A plastic water column hangs from its top end, and at its foot a post should guide it without clamping it. Each purifier has four, which makes 1,600 posts a year.

The post stands on an upright steel wall, 2 mm thick, with a 6.6 mm hole that can be reached from behind. Measured from the wall's front face, the column's eye lies between 80 and 84 mm. The eye has an upright slot, 8.6 mm wide and 16 mm long, and must be free to move up and down as the column grows by 3.7 mm with heat.

In front, a knurled M6 nut keeps the eye on. It is 13.8 mm high with a 12 mm collar, is undone by hand and must not pinch the eye, however hard it is tightened. The column's round end begins 15 mm above the post's axis.

The eye pulls outward with up to about 5 N under pressure, and sideways with up to 7 N on a slope. Water may drip on the post.

What matters here is that the nut can be tightened fully while the eye stays loose. A step does that. The post has an 8 mm neck, 4.5 mm long, for the 4 mm eye, and the nut seats on the neck's end. The eye keeps 0.5 mm of play.

Behind the neck the body is 12 mm thick. Its shoulder is wider than the 8.6 mm slot and stops the eye 80 mm from the wall. The neck has 0.3 mm of room on each side and 4 mm up and down, enough for the 3.7 mm of growth.

The front thread fills 11.8 mm of the nut's 13.8 mm height, and behind it a 4.6 mm relief lets the nut run home to its seat. At the rear an M6 hole, 12 mm deep, takes a screw from behind the wall.

All this is round, so the post is turned. Stainless steel 303 cuts easily and bears drips. Strength doesn't decide: 7 N x 82 mm on the hollow 12 mm section gives under 4 MPa.

The part in build123d (millimetres):

```python
"""Foot post, lying along z: the wall's front face is at z = -82, the middle of the eye's thickness at z = 0, and the nut goes on from +z."""

from build123d import *

FRAME_T = 2
DOCK_T = 30
STANDS_OFF = 52
FOOT_TAP = 12
DOCK_FACE = FRAME_T + DOCK_T
COLUMN_Y = DOCK_FACE + STANDS_OFF
FOOT_POST = [(12, FRAME_T - COLUMN_Y), (12, -2), (8, -2), (8, 2.5), (4.6, 2.5), (4.6, 4.5), (6, 4.5), (6, 16.3), (4.6, 17)]  # the nut seats on the step, clear of the eye


def turned(*outline):
    """A round body about z, from its (diameter, z) outline."""
    with BuildPart() as part:
        with BuildSketch(Plane.XZ):
            Polygon((0, outline[0][1]), *[(d / 2, z) for d, z in outline], (0, outline[-1][1]), align=None)
        revolve(axis=Axis.Z)
    return part.part


def cut(*solids):
    add(list(solids), mode=Mode.SUBTRACT)


with BuildPart() as part:
    add(turned(*FOOT_POST))
    cut(Pos(0, 0, FOOT_POST[0][1]) * turned((6, 0), (6, FOOT_TAP), (5, FOOT_TAP), (5, FOOT_TAP + 4)))

result = part.part
```
